- Closes the moving end of a bellows in a vacuum chamber and carries the load. Vacuum is outside, room air inside.
- Datum: the plane where the bellows' end ring is edge-welded on; distances run towards the load.
- Bellows ring: 52 mm outside, 26 mm inside, 0.13 mm stainless 304 foil, ripples 0.5 mm high.
- Shaft: 15.97 mm, shoulder at 17.5 mm, then a 10.97 mm spigot ending at 25 mm, joined gas-tight from the vacuum side.
- A fixed tube, 25 mm across with a flat 23 mm end, reaches 17.5 mm in at full retraction and is the stop there.
- Load: flat face no further than 39 mm, four vented M5 screws on a 40 mm circle, entering up to 10 mm.
- The cap passes a 60 mm port.
- Pull through the shaft up to 415 N; air thrust 121 N; payload 50 N along the axis.
- 1e-7 mbar, 120 °C bake; 300 a year.

Since the foil is 304 and must be welded on, the cap is 304 too, turned from bar and then drilled and tapped.

It is 56 mm across, 2 mm clear of the port all round, and 26 mm long. A 27 mm pocket, 17.5 mm deep, takes the fixed tube with 1 mm to spare all round, and its floor is both the stop and the seat for the shaft's shoulder. An 11 mm socket runs on through the floor for the spigot.

The spigot ends flush with the bottom of a well 20 mm across and 1 mm deep. The weld is made there and stays below the load face.

The M5 holes are blind, threaded for 10 mm and drilled 13, so there is no leak path through the cap. On their 40 mm circle they clear the pocket by 4 mm.

At the bellows end a 0.45 mm lip, freed by a 1 mm relief groove, melts evenly with the foil. A 0.5 mm dish clears the ripples.

CAD program (build123d, mm):

```python
"""End cap. z = 0 is the load face and z runs towards the bellows; the brief's datum is at z = 26."""

from math import radians, tan
from build123d import *

EDGE = 0.3  # broken edges
CHAMFER = 0.5
DRILL_POINT = 140
FLANGE_T = 11
NECK_D = 56  # the end cap's diameter
NECK_H = 10.5
COLLAR_H = 4
LIP_T = 0.45  # melts together with the foil
RELIEF_W = 1
RELIEF_DEPTH = 1
DISH_D, DISH_DEPTH = 48, 0.5  # clears the ripples of the end diaphragm
BELLOWS_OD = 52
BELLOWS_L = 45  # free length
RETRACT = 24
CAP_H = 22
POCKET_D = 27  # goes over the guide tube; its floor is the stop when retracted
SOCKET_D = 11  # H7
WELL_D, WELL_DEPTH = 20, 1  # keeps the shaft's weld under the load face
LOAD_HOLES = 4  # blind, ISO metric M5, for the load's vented screws
LOAD_PCD = 40
LOAD_M, LOAD_PITCH = 5, 0.8
LOAD_THREAD_L, LOAD_DRILL_L = 10, 13
NOSE_L = 12
BUSH_AT, BUSH_L = 8, 44
FLANGE_H = FLANGE_T + NECK_H + COLLAR_H
CAP_L = CAP_H + COLLAR_H
CAP_AT = FLANGE_H + BELLOWS_L
NOSE_AT = BUSH_AT + BUSH_L
POCKET_DEPTH = NOSE_AT + NOSE_L + RETRACT - CAP_AT
ON_BASE = (Align.CENTER, Align.CENTER, Align.MIN)


def rims(part, d, *heights):
    """Edges of diameter d round the axis at these heights."""
    return [e for e in part.edges().filter_by(GeomType.CIRCLE)
            if abs(2 * e.radius - d) < 1e-4 and any((e.arc_center - (0, 0, z)).length < 1e-4 for z in heights)]


def point_length(d):
    return d / 2 / tan(radians(DRILL_POINT / 2))


def tapped_hole(m, pitch, thread_l, drill_l):
    """The room of a blind, countersunk tapped hole that runs up from z = 0."""
    core = m - pitch
    with BuildPart(mode=Mode.PRIVATE) as hole:
        Cylinder(m / 2, thread_l, align=ON_BASE)
        Cylinder(core / 2, drill_l, align=ON_BASE)
        Cone(m / 2 + EDGE, m / 2, EDGE, align=ON_BASE)
        with Locations((0, 0, drill_l)):
            Cone(core / 2, 0, point_length(core), align=ON_BASE)
    return hole.part


def weld_neck(height):
    """A neck with its collar; a relief groove frees the lip that the bellows is welded to."""
    with BuildPart(mode=Mode.PRIVATE) as neck:
        Cylinder(NECK_D / 2, height, align=ON_BASE)
        chamfer(rims(neck, NECK_D, height), CHAMFER)
        Cylinder(BELLOWS_OD / 2, height + COLLAR_H, align=ON_BASE)
        with BuildSketch(Plane.XY.offset(height + COLLAR_H - LIP_T)):
            Circle(BELLOWS_OD / 2)
            Circle(BELLOWS_OD / 2 - RELIEF_DEPTH, mode=Mode.SUBTRACT)
        extrude(amount=-RELIEF_W, mode=Mode.SUBTRACT)
        with Locations((0, 0, height + COLLAR_H)):
            Hole(DISH_D / 2, DISH_DEPTH)
    return neck.part


load_hole = tapped_hole(LOAD_M, LOAD_PITCH, LOAD_THREAD_L, LOAD_DRILL_L)
with BuildPart() as cap:
    add(weld_neck(CAP_H))
    chamfer(rims(cap, NECK_D, 0), CHAMFER)
    with Locations((0, 0, CAP_L)):
        CounterBoreHole(SOCKET_D / 2, POCKET_D / 2, POCKET_DEPTH)
    chamfer(rims(cap, POCKET_D, CAP_L - DISH_DEPTH) + rims(cap, SOCKET_D, CAP_L - POCKET_DEPTH), EDGE)
    Cylinder(WELL_D / 2, WELL_DEPTH, align=ON_BASE, mode=Mode.SUBTRACT)
    with PolarLocations(LOAD_PCD / 2, LOAD_HOLES):
        add(load_hole, mode=Mode.SUBTRACT)

result = cap.part
```
